The job is the top rail along one side of a simulator cabin's roof, the bar that people lean on and grip.

It runs level between two corner clamps whose centres are 2,220 mm apart. Taking the front one as zero, posts hold it through tee clamps at 320, 900, 1,480 and 2,060 mm. All clamps take a 42.4 mm tube. The tees let it pass through, and each corner clamp has a stop 24 mm from its centre. There is no post under the corners.

Allow for 890 N sideways anywhere, the front corner included. The cabin shakes, and its roof should stay light. Fitters must be able to take the rail off with a hex key. 24 a year.

Everything is clamped, so the rail can be a plain tube that unscrews. Between the corner stops it measures 2,220 − 2 × 24 = 2,172 mm.

The worst place is the front corner, which overhangs its nearest post by 320 mm. If I ignore any help from the rail round the corner, 890 N bends the tube with 890 × 320 = 285 N m. A 42.4 mm tube with a 3 mm wall has a section modulus of 3,419 mm³, so it sees 83 N/mm². The longest span between posts, 580 mm, gives only 890 × 580 / 4 / 3,419 = 38 N/mm².

6061-T6 yields at about 240 N/mm² and keeps that strength here, since nothing is welded to the tube. It weighs about 2.2 kg; steel would weigh nearly three times that. One length without joints leaves no edges between the clamps. The tube is sawn to length and painted, with no drilling.

The part in CadQuery (millimetres):

```python
"""Roof rail, drawn upright: z runs aft along the tube from its front end, which lies 24 mm behind the front corner clamp's centre."""

import cadquery as cq

RAIL_D = 42.4
RAIL_WALL = 3
RAIL_X = (-220, 2000)
CLAMP_SEAT = 24  # from a tube clamp's centre to the floor of its socket

result = (
    cq.Workplane("XY")
    .circle(RAIL_D / 2)
    .circle(RAIL_D / 2 - RAIL_WALL)
    .extrude(RAIL_X[1] - RAIL_X[0] - 2 * CLAMP_SEAT)
)
```
